Needed: a holder for a tablet's top edge that also backs a small camera box. Datum: middle of the screen's upper edge, y back, z up.
- Tablet: 7 mm thick. Rubber pads 1 mm thick go on its edge at x = ±16, squeezed to 0.85.
- Two ears behind: inner faces at x = ±28, from y = 8 to 18. M3 screws pass through them at y = 13, z = 14, in slots that let the holder settle in height.
- A fixed plate lies over everything behind y = 6, at z = 28. A screw's tip stands 0.5 mm out of its underside at x = 0, y = 11. The holder must rise 7 mm, then come forward.
- Camera board: 42 x 24 mm, centred at z = 23, screws at x = ±17, z = 15. A socket on its back stands 4.9 mm proud at x = −19.5, z = 30. Its 3.5 mm cord leaves toward +x and must not pull on the plug.
- Box cover: 62 x 36 mm outside, 1.6 mm walls, screws at x = ±26, z = 28.
- Load: 4 N forward on the tablet's top. Five a year.

Holder and camera back are one sintered PA12 piece, printed on its side so that the lips bend along the layers.

Two lips, 36 mm wide, reach 6 mm down on each side of a 7.4 mm slot. A rise of 7 mm therefore frees the tablet. The tongue between the ears is 55.7 mm wide, 0.15 clear a side, and ends at z = 20. Lifted, it reaches 27 and still passes under the plate at 28, and under the screw's tip at 27.5 with 0.5 to spare. Its side walls are 8 mm thick where they take the M3 inserts.

The camera's back wall is 62 x 36 x 2 mm. Posts 2 mm high carry the board. With the wall that makes 4 mm, less than the socket's 4.9, so a 24 x 11 mm window lets socket and cord through. Beside the window is a bar for a cable tie, which takes any pull on the cord. A low rim locates the cover.

At the front lip's root 4 N gives 4 × 9 / 96 = 0.4 MPa.

The model, in CadQuery:

```python
"""Upper clip. Slides down between the yoke's ears onto the tablet, and is the back of the camera's box."""

import cadquery as cq

PLAY = 0.15  # a side, where a printed pocket takes a part
LEAD_IN = 0.5
M2_CLEAR = 2.4
PILOT, PILOT_DEPTH, TAPPING_BOSS = 1.6, 7.5, 5  # for 2 mm tapping screws
M3_INSERT = (4, 5)
WALL = 2.5
TIE_WAY = (3.2, 1.4)
CRADLE_TOP = 6
SHOULDER_Z, SPINE_Y = 372, 10
TABLET_H = 250
TABLET_T = 7
TABLET_Y, TABLET_Z = -26, 100  # screen, lower edge
TABLET_TOP = TABLET_Z + TABLET_H
EDGE_GAP = 0.85
UPPER_RAMP = (1.5, 3)
UPPER_LIP, LIP_PLAY = (36, 6), 0.4
CAMERA_BOX = (62, 12, 36)
CAMERA_BOX_Y, CAMERA_BOX_Z, CAMERA_BACK_T, COVER_WALL = -14, 3, 2, 1.6  # from the screen and the tablet's top edge
CAMERA_BOARD = (42, 24, 1.6)
CAMERA_POST = 2
CAMERA_SCREWS = [(-17, 15), (17, 15)]
COVER_SCREWS = [(-26, 28), (26, 28)]
CAMERA_LEAD_AT, CAMERA_WINDOW, COVER_RIM = (-19.5, 30), (24, 11), 1.2  # the socket's foot, and the window from there along the cord
CORD_TIE_X = 8
CORD_BAR = (4, CAMERA_BACK_T)
TONGUE_H = 20
TONGUE_GAP = 0.6
YOKE_TOP = SHOULDER_Z + CRADLE_TOP
YOKE_HALF = 31
YOKE_FRONT = -18
EAR_T = 3
EAR_SCREW = (-23, -14)
CAMERA_BACK = CAMERA_BOX_Y + CAMERA_BOX[1]
CAMERA_WALL_Y = CAMERA_BACK - CAMERA_BACK_T
TONGUE_HALF = YOKE_HALF - EAR_T - PLAY
TONGUE_SCREW = (EAR_SCREW[0] + SPINE_Y - TABLET_Y, YOKE_TOP + EAR_SCREW[1] - TABLET_TOP)


def facing_front(y, x=0, z=0):
    """A workplane that looks towards -Y, with X across and Z up."""
    return cq.Workplane("XZ", origin=(x, y, z))


camera_box_mid = CAMERA_BOX_Z + CAMERA_BOX[2] / 2
tongue_end = SPINE_Y + YOKE_FRONT - TABLET_Y - TONGUE_GAP

plate = (
    facing_front(CAMERA_BACK, z=camera_box_mid)
    .rect(CAMERA_BOX[0], CAMERA_BOX[2])
    .extrude(CAMERA_BACK_T)
    .edges("|Y")
    .fillet(2)
)

# a rim locates the cover
width, height = (size - 2 * (COVER_WALL + PLAY) for size in CAMERA_BOX[::2])
rim_plane = facing_front(CAMERA_WALL_Y, z=camera_box_mid)
rim = (
    rim_plane
    .rect(width, height)
    .rect(width - 2 * COVER_RIM, height - 2 * COVER_RIM)
    .extrude(COVER_RIM)
    .cut(facing_front(CAMERA_WALL_Y, z=camera_box_mid).rect(width, CAMERA_BOARD[1] + 2).extrude(COVER_RIM))
)

tongue = (
    cq.Workplane("XY")
    .box(2 * TONGUE_HALF, tongue_end - CAMERA_BACK, TONGUE_H - EDGE_GAP, centered=(True, False, False))
    .translate((0, CAMERA_BACK, EDGE_GAP))
)
tongue_room = (
    cq.Workplane("XY")
    .box(
        2 * (TONGUE_HALF - 8),
        tongue_end - 2 - (CAMERA_BACK + 5),
        TONGUE_H - EDGE_GAP - WALL,
        centered=(True, False, False),
    )
    .translate((0, CAMERA_BACK + 5, EDGE_GAP + WALL))
)

back, tip, (run, rise) = TABLET_T + LIP_PLAY, -UPPER_LIP[1], UPPER_RAMP
lips = (
    cq.Workplane("YZ")
    .polyline([(CAMERA_WALL_Y, CAMERA_BOX_Z), (CAMERA_WALL_Y, tip), (-run, tip), (0, tip + rise), (0, CAMERA_BOX_Z)])
    .close()
    .polyline([(back, EDGE_GAP), (back, tip + rise), (back + run, tip), (back + 3, tip), (back + 3, EDGE_GAP)])
    .close()
    .extrude(UPPER_LIP[0] / 2, both=True)
)

camera_posts = facing_front(CAMERA_WALL_Y).pushPoints(CAMERA_SCREWS).circle(TAPPING_BOSS / 2).extrude(CAMERA_POST)
camera_pilots = (
    facing_front(CAMERA_WALL_Y - CAMERA_POST)
    .pushPoints(CAMERA_SCREWS)
    .circle(PILOT / 2)
    .extrude(-PILOT_DEPTH)
)
cover_holes = facing_front(CAMERA_BACK).pushPoints(COVER_SCREWS).circle(M2_CLEAR / 2).extrude(CAMERA_BACK_T)

# the lead's window, with a lead-in at its mouth
window_x = CAMERA_LEAD_AT[0] - 1 + CAMERA_WINDOW[0] / 2
window = facing_front(CAMERA_BACK, window_x, CAMERA_LEAD_AT[1]).rect(*CAMERA_WINDOW).extrude(CAMERA_BACK_T)
window_mouth = (
    facing_front(CAMERA_BACK, window_x, CAMERA_LEAD_AT[1])
    .rect(CAMERA_WINDOW[0] + 2 * LEAD_IN, CAMERA_WINDOW[1] + 2 * LEAD_IN)
    .workplane(offset=LEAD_IN)
    .rect(*CAMERA_WINDOW)
    .loft()
)

# a cable tie's way round a bar; the lead runs along X
tie_ways = (
    facing_front(CAMERA_BACK, CORD_TIE_X, CAMERA_LEAD_AT[1])
    .rarray(1, CORD_BAR[0] + TIE_WAY[1], 1, 2)
    .rect(*TIE_WAY)
    .extrude(CORD_BAR[1])
)

# the insert's seat, and room beyond it for the screw's tip
insert_hole = (
    cq.Workplane("YZ", origin=(TONGUE_HALF, *TONGUE_SCREW))
    .circle(M3_INSERT[0] / 2)
    .extrude(-(M3_INSERT[1] + 1.5))
)

result = (
    plate
    .union(rim)
    .union(tongue)
    .cut(tongue_room)
    .union(lips)
    .union(camera_posts)
    .cut(camera_pilots)
    .cut(cover_holes)
    .cut(window)
    .cut(window_mouth)
    .cut(tie_ways)
    .cut(insert_hole)
    .cut(insert_hole.mirror("YZ"))
)
```
